- Carries a free-running wheel on one 6001 ball bearing (12 × 28 × 8 mm), centred between two plates.
- The plates' inner faces are 20 mm apart. Each has a 6.6 mm slot along which this part is moved to tension a rubber track, then fixed.
- The same part must also stand on a single slotted bracket, 8 mm thick, with its other end free, to carry a belt tensioner.
- Load between two plates: up to 1,000 N at the middle. On the single bracket: about 200 N, 10 mm from its face.
- The part itself does not turn; the wheel does.
- Mud, rain and hosing reach it at the track's tip.
- Six in each robot, 90 a year.

Two uses and one bearing suggest one turned pin, 20 mm long to fill the space between the plates.

A 15 mm collar takes up the first 6 mm. It gives the bearing's inner ring a shoulder that centres it, and it is the wide foot on which the pin stands when only one bracket holds it. The rest is 12.01 mm in diameter, a light press in the bearing.

An M6 thread runs right through, so a screw from each side clamps the pin anywhere along the slots, and a single screw does on the bracket.

With 1,000 N at the middle, bending is 1,000 × 20 / 4 = 5 Nm. On a 12 mm pin with a 6 mm hole that makes 31 MPa.

Strength is therefore no issue, and water is. Stainless 303 needs no coating on the bearing seat and cuts cleanly.

CAD program (build123d, mm):

```python
"""Idler axle."""

from build123d import *

JOURNAL_GRIP = 0.01  # a journal is this much larger than the bore of its bearing (k5)
LEAD_IN = 0.5
BEARINGS = {"6001": (12, 28, 8), "6802": (15, 24, 5), "6804": (20, 32, 7), "6805": (25, 37, 7), "6810": (50, 65, 7), "6905": (25, 42, 9), "F688": (8, 16, 5)}  # ISO 15
PLATE_GAP = 20
CUT = Mode.SUBTRACT


def outline(points, r=0):
    """A polygon's sketch; each corner is rounded by its third number, or by r."""
    if sum(a[0] * b[1] - b[0] * a[1] for a, b in zip(points, [*points[1:], points[0]])) < 0:
        points = points[::-1]
    with BuildSketch(mode=Mode.PRIVATE) as sketch:
        Polygon(*[p[:2] for p in points], align=None)
        for p in points:
            if radius := (p[2] if len(p) > 2 else r):
                fillet(sketch.vertices().sort_by_distance((p[0], p[1], 0))[0], radius)
    return sketch.sketch


def discs(spots, d):
    with BuildSketch(mode=Mode.PRIVATE) as sketch:
        with Locations(*spots):
            Circle(d / 2)
    return sketch.sketch


def slab(sketch, z0, z1, mode=Mode.ADD, on=Plane.XY):
    """Extrudes a sketch between two heights over a plane."""
    extrude([on.offset(z0) * face for face in sketch.faces()], amount=z1 - z0, dir=on.z_dir, mode=mode)


def bores(spots, d, z0, z1, on=Plane.XY):
    slab(discs(spots, d), z0, z1, CUT, on)


def eased(profile, by):
    """An (r, z) outline with its square outside corners chamfered."""
    turning = sum(a[0] * b[1] - b[0] * a[1] for a, b in zip(profile, [*profile[1:], profile[0]]))
    points = []
    for before, here, after in zip([profile[-1], *profile], profile, [*profile[1:], profile[0]]):
        a, b = Vector(before) - Vector(here), Vector(after) - Vector(here)
        if by and here[0] > 0 and abs(a.dot(b)) < 1e-6 and b.cross(a).Z * turning > 0 and min(a.length, b.length) > 2.4 * by:
            points += [tuple(Vector(here) + way.normalized() * by)[:2] for way in (a, b)]
        else:
            points.append(here)
    return points


def turn(profile, ease=LEAD_IN, mode=Mode.ADD, on=Plane.XY, at=(0, 0)):
    """Revolves (r, z) points about a plane's normal."""
    origin = on.from_local_coords(at)
    section = Plane(origin, x_dir=on.x_dir, z_dir=-on.y_dir)
    revolve(section * outline(eased(profile, ease)), Axis(origin, on.z_dir), mode=mode)


def steps(*lengths):
    """(r, z) points along lengths (diameter, from z, to z)."""
    return [(d / 2, z) for d, z0, z1 in lengths for z in (z0, z1)]


d, _, wide = BEARINGS["6001"]
with BuildPart() as axle:
    turn(steps((d + 3, -PLATE_GAP / 2, -wide / 2), (d + JOURNAL_GRIP, -wide / 2, PLATE_GAP / 2)) + [(0, PLATE_GAP / 2), (0, -PLATE_GAP / 2)], 0.3)
    bores([(0, 0)], 6, -PLATE_GAP / 2, PLATE_GAP / 2)

result = axle.part
```
